- Limits a robot's elbow if the control fails: fixed in the upper arm's cheek, it runs in a curved groove of the elbow, 53 mm from the elbow axis.
- Datum: the cheek's inner face. The cheek is cast aluminium, with a blind bore of 16 mm, 26.5 mm deep.
- The elbow's face is 3 mm from the datum. Its groove is 18 mm wide and its floor is 13 mm from the datum.
- A bought polyurethane bush, 12 mm long and 16 mm outside, is stretched over a 12 mm pin and meets the groove's ends.
- Drive peak 137 N m plus 58 N m of weight: 195 / 0.053 = 3.7 kN. This must leave no lasting bend.
- A runaway brings about 54 J. The pin may be spoiled and renewed, but the castings must survive.
- Sanding dust.
- 1,200 a year.

The pin must be stiff under the drive and soft in a crash, so its neck is the planned weak point.

The bush bears on the groove between 3 and 12 mm from the cheek, with its centre at 7.5 mm. The 12 mm neck begins 2.5 mm inside the bore, so the lever is 10 mm: 3.7 kN × 10 mm / 170 mm³ = 218 MPa. S235 would leave less than 10% to yield. S355 leaves a good margin and still bends rather than snaps.

The 16 mm shank stops 4.5 mm below the face, and a 2 mm cone leads to the neck. The bore thus leaves 2 mm of free space round the neck, where it can start to bend without prying at the bore's edge. How it takes the 54 J is still to be tested.

The shank is 22 mm long and 0.02 mm under the bore, for a bonded fit. A spoiled pin's smooth, bent neck gives a puller no hold, and a blind bore leaves no way to push it out. The cheek's designer is therefore asked for a 10 mm hole through the middle of the bore's floor, which is 3.5 mm thick: with the cheek off the arm, the pin is pressed out from behind. Until the cheek has that hole, a spoiled pin is hard to renew. With it, the shank's foot still stands on a ring of floor 2.5 mm wide, and its bond keeps dust out of the hole. The tip ends 1 mm short of the groove's floor. All of it is round, so it is turned from bar and blackened.

The part in build123d (millimetres):

```python
"""Elbow stop pin."""

import math
from collections import namedtuple
from build123d import *

ARM_L = 340
LEAD_IN = 0.5
FLIP = Rot(180, 0, 0)
Stop = namedtuple("Stop", "at shank shank_l sunk cone_l tip reach buffer")  # a pin whose shank begins sunk below its place, and whose tip carries a buffer


def under(x, y, z):
    return Pos(x, y, z) * FLIP


def right(x, y, z):
    return Pos(x, y, z) * Rot(90, 0, 0)


def polar(radius, degrees):
    return radius * math.cos(math.radians(degrees)), radius * math.sin(math.radians(degrees))


BOND = 0.02
FORK_Y = 65
AXIS_3 = Pos(0, 0, ARM_L)
STOP_3_R, STOP_3_ANGLE = 53, 175
STOP_3 = Stop(AXIS_3 * right(0, -FORK_Y, 0) * under(*polar(STOP_3_R, STOP_3_ANGLE), 0), 16, 22, 4.5, 2, 12, 12, 16)


def half_section(profile):
    return Face(Wire.make_polygon([(r, 0, z) for r, z in profile]))


def stop_profile(s):
    """A stop pin in the frame of its place."""
    shank, tip, foot = (s.shank - BOND) / 2, s.tip / 2, -s.sunk - s.shank_l
    return [(0, foot), (shank - LEAD_IN, foot), (shank, foot + LEAD_IN), (shank, -s.sunk), (tip, s.cone_l - s.sunk), (tip, s.reach - LEAD_IN), (tip - LEAD_IN, s.reach), (0, s.reach)]


profile = stop_profile(STOP_3)

with BuildPart() as part:
    revolve(half_section(profile), Axis.Z)

result = part.part
```
